This tyre goes on all four wheels of a light toy car, so we need 200,000 a year. Children stretch it over the hub with their fingers and may take it off again.

The hub is a drum. From 7.7 to 10.5 mm on each side of the wheel's middle it has a seat of 41 mm diameter; between the seats a band stands 0.5 mm proud. The axle runs 33.5 mm above the floor. A wheel cover leaves room up to a radius of 36 mm, and the car's side leaves 15 mm inboard of the wheel's middle.

The motor can put 0.1 N m into the axle. A child leaning on the car puts 55 N on each wheel. Floors are wood, tile and carpet, all dry.

Grip and stretch both ask for an elastomer. TPE can be injection moulded in quick cycles, which 200,000 a year needs.

The tyre is hollow with 1.2 mm walls, to save weight and material. The core that forms the hollow is 61.4 mm across, and the tyre leaves it through a 40.1 mm mouth. It must stretch by about half, which a stiffer plastic would not survive.

The two beads are 0.9 mm smaller than the 41 mm seats, a stretch of 2.2%. They sit outside the drum's band, which keeps the tyre from walking off sideways. Their mouths flare, so they start over the drum easily.

The tread has 38 pitches, 1.6 mm deep, with square bars on the shoulders and slanted blocks in the middle. It reaches the 33.5 mm radius that the axle's height asks for. Full motor torque means 0.1 / 0.0335 = 3 N at the tread. How far the hollow section flattens under 55 N has to be tested.

The model, in build123d:

```python
"""Tyre."""

from build123d import *

TYRE_R, TYRE_W, TYRE_WALL = 33.5, 24, 1.2
TREAD_DEPTH, TREAD_COUNT = 1.6, 38
SIDEWALL_CREST, SIDEWALL_R, CROWN_W, LUG_FROM, LUG_TAPER = 25, 28.3, 13, 4.7, 12
SHOULDER_R, LUG_POINT, SIDEWALL_RING = 2.5, 2.6, (27.4, 0.35)
MIDDLE_LUG = [(-0.7, 4), (-2.5, 2.3), (-0.3, 0.3), (2.4, 0.3), (2.4, 2.3), (1, 4)]  # round the tyre, and across it
TYRE_STRETCH = 0.45
HUB_R = 20.5
BEAD_W = 2.8


def tyre_section(inset=0):
    """The tyre's section in (radius, z): sidewalls, shoulders and crown."""
    half, crown = TYRE_W / 2 - inset, TYRE_R - TREAD_DEPTH - inset
    ring = (SIDEWALL_R - inset / 3, half - 0.6)
    bead = (HUB_R + 1.4, TYRE_W / 2 - 0.6 - BEAD_W) if inset else (HUB_R + 0.6, half - 0.9)
    with BuildSketch() as section:
        with BuildLine():
            ThreePointArc(bead, (SIDEWALL_CREST, half), ring)
            TangentArc((crown, CROWN_W / 2), ring, tangent=(0, 1))
            Polyline((crown, CROWN_W / 2), (crown, 0), (0, 0), (0, bead[1]), bead)
        make_face()
        mirror(about=Plane.XZ)
    return section.sketch


pitch, root, side = 360 / TREAD_COUNT, TYRE_R - TREAD_DEPTH - 0.4, TYRE_W / 2
with BuildPart() as shoulder:  # a bar that stands square over the shoulder, pointed at its inner end
    with BuildSketch(Plane.XZ) as bar:
        Polygon((SIDEWALL_R + 0.5, LUG_FROM), (TYRE_R, LUG_FROM), (TYRE_R, side - 1.2), (SIDEWALL_R + 0.5, side - 0.3), align=None)
        fillet(bar.vertices().group_by(Axis.X)[-1].sort_by(Axis.Y)[-1], SHOULDER_R)
        add(tyre_section(inset=0.4), mode=Mode.SUBTRACT)
    revolve(axis=Axis.Z, revolution_arc=0.55 * pitch)
    with BuildSketch(Plane.YZ):
        Polygon((-0.5, LUG_FROM + LUG_POINT), (-0.5, LUG_FROM - 0.5), (2, LUG_FROM - 0.5), align=None)
    extrude(amount=TYRE_R + 1, dir=(1, 0, 0), mode=Mode.SUBTRACT)
with BuildPart() as middle:  # a slanted block beside the middle line
    with BuildSketch(Plane.YZ.offset(root)):
        Polygon(*MIDDLE_LUG, align=None)
    extrude(amount=TYRE_R - root - 0.08, dir=(1, 0, 0), taper=LUG_TAPER)
row = [shoulder.part, middle.part.rotate(Axis.Z, 0.65 * pitch)]
row += [lug.rotate(Axis.X, 180).rotate(Axis.Z, 1.08 * pitch) for lug in row]
with BuildPart() as tyre:
    with BuildSketch(Plane.XZ):
        add(tyre_section())
        with Locations(*[(SIDEWALL_RING[0], way * (side - 0.4)) for way in (1, -1)]):  # a fine ring on each sidewall
            Circle(SIDEWALL_RING[1])
        add(tyre_section(inset=TYRE_WALL), mode=Mode.SUBTRACT)  # hollow inside
        seat, mouth = HUB_R - TYRE_STRETCH, TYRE_W / 2 - 0.9
        Polygon((0, -mouth - 1), (seat + 1.8, -mouth - 1), (seat, 0.8 - mouth), (seat, mouth - 0.8), (seat + 1.8, mouth + 1), (0, mouth + 1), align=None, mode=Mode.SUBTRACT)
    revolve(axis=Axis.Z)
    with PolarLocations(0, TREAD_COUNT, -0.65 * pitch):
        add(row, clean=False)

result = tyre.part
```
